- A welding torch's hose pack hangs from a spring balancer, ahead of the tip of a robot's boom. This piece carries the balancer.
- It lies level on top of a square steel post, a tube of 60 x 60 x 5 mm that is open at the top.
- The balancer hangs 1,107 mm from the post's centre. It has an M8 stud that stands 45 mm above its shoulder, and a lock nut 9.2 mm high.
- Load: 1.5 kg of balancer and up to 6 kg of pull, 74 N in all, swaying as the robot moves.
- The tip may sag by 5 mm.
- Weight at the boom's tip should be small. Spatter and fume. 20 a year.

The stud limits the depth: 45 - 9.2 leaves 35.8 mm for whatever it passes through. Round tube of 34 x 4 mm fits under that, and is light and equally stiff however the hose sways.

From the post's edge the load has a lever of 1,077 mm. 74 N makes 80 N m, which gives 31 MPa in the tube and a sag of 3.4 mm, or 4.0 with the tube's own weight. The tube also bends over the 60 mm between its two welds, which adds 0.2 mm at the balancer and makes 4.2. S235 is ample and welds to the post.

The tube is sawn to 1,217 mm. It runs 80 mm behind the post's centre, so it crosses the post's front and rear walls and is welded to both, and 30 mm past the balancer. With the tube's own weight the moment is 98 N m, which over 60 mm pulls on the rear weld with 1.6 kN: 34 MPa in a fillet 16 mm long with a throat of 3 mm. A 9 mm hole is drilled through both walls for the stud. It sits where the bending moment is nil, so it costs no strength.

CAD program (build123d, mm):

```python
"""Pole."""

import math
from build123d import *

CLEAR = {3: 3.4, 4: 4.5, 5: 5.5, 6: 6.6, 8: 9, 10: 11, 12: 13.5, 16: 17.5}
POLE_FOOT, POLE_TIP, POLE_D, POLE_WALL = (60, -3560), (-370, -4580), 34, 4


def point(axis, at, level):
    return Vector({"X": (level, *at), "Y": (at[0], level, at[1]), "Z": (*at, level)}[axis])


def across(axis, level):
    return {"X": Plane.YZ.offset(level), "Y": Plane.XZ.offset(-level), "Z": Plane.XY.offset(level)}[axis]


def disc(diameter, at=(0, 0)):
    return Face(Wire.make_circle(diameter / 2, Plane((*at, 0))))


def slab(face, a, b, axis="Z", draft=0):
    """A face drawn from a to b; with draft it narrows toward b."""
    placed, way = across(axis, a) * face, point(axis, (0, 0), b - a)
    if not draft:
        return Solid.extrude(placed, way)
    return Solid.extrude_taper(placed if placed.normal_at().dot(way) > 0 else -placed, way, draft)


def rod(diameter, a, b, at=((0, 0),), axis="Z", mode=Mode.ADD):
    add([slab(disc(diameter, p), a, b, axis) for p in at], mode=mode)


def bore(diameter, a, b, at=((0, 0),), axis="Z"):
    rod(diameter, a, b, at, axis, Mode.SUBTRACT)


POLE_REACH = math.dist(POLE_FOOT, POLE_TIP)
POLE_ENDS = (-80, POLE_REACH + 30)

with BuildPart() as part:
    rod(POLE_D, *POLE_ENDS, axis="X")
    bore(POLE_D - 2 * POLE_WALL, *POLE_ENDS, axis="X")
    bore(CLEAR[8], -POLE_D, POLE_D, [(POLE_REACH, 0)])

result = part.part
```
